A removable cover closes the front of the tracker's yoke, and another the back. This part seals the foot of one cover against the rim of the yoke's floor, to IP54. Radii are from the head's vertical axis. The rim is round, 60 mm in radius and 8 mm high. The cover's inside is at 62 mm radius, and the cover is 78 mm wide. It stands between two flat uprights, 82 mm apart. Its side edges carry their own foam, which fills the 2 mm to each upright but ends at the cover's inner face, so a corner stays open at each end of the rim. Close those corners too. The cover is pushed on from the front and held by four small screws, so it can't press hard. Temperature is 0 to 40 °C. Two go in each tracker, 1,000 a year.

Small screws and a light cover call for a soft seal, so this is closed-cell EPDM foam. The band is 3 mm wide, and the 2 mm between rim and cover squeezes it by a third.

It is die cut from 4 mm sheet, already in the shape of a bow with 60 mm inner radius. The squeeze then acts across the cut width. A straight strip could be bent round the rim, but it couldn't fill the corners. Here the ends widen into them: they reach 41.5 mm from the middle, 0.5 mm more than the upright's face, and press 0.5 mm into the foam on the cover's edge. So the two seals join without a hole.

At 4 mm high it takes half the rim's height, which leaves 2 mm above and below for sticking it on by hand.

CAD program (CadQuery, mm):

```python
"""Sill gasket. A bow, stuck round the rim of the yoke's floor. Its ends fill the corners between the uprights and the apron's own gaskets."""

import math
import cadquery as cq

GASKET_T, GASKET_GAP = 3, 2  # closed-cell EPDM foam: free, and squeezed by a third
WALL = 2.5
GAP = 41
APRON_R = 64.5
APRON_HALF = GAP - GASKET_GAP
SILL_R, SILL_H = APRON_R - WALL - GASKET_GAP, 4  # the rim of the yoke's floor, and the foam that seals an apron's foot against it

bite, edge = (GASKET_T - GASKET_GAP) / 2, math.sqrt((APRON_R - WALL) ** 2 - APRON_HALF**2)
gasket = (
    cq.Workplane("XY")
    .circle(SILL_R + GASKET_T)
    .extrude(SILL_H)
    .intersect(cq.Workplane("XY").rect(2 * APRON_HALF, 2 * APRON_R).extrude(SILL_H))
    .union(cq.Workplane("XY").rect(2 * APRON_R, 2 * (edge + bite)).extrude(SILL_H))
    .cut(cq.Workplane("XY").circle(SILL_R).extrude(SILL_H))
    .intersect(
        cq.Workplane("XY")
        .center(0, -APRON_R / 2)
        .rect(2 * (GAP + bite), APRON_R)
        .extrude(SILL_H)
    )
    .edges("|Z")
    .edges(">Y")
    .fillet(bite)
)

result = gasket
```
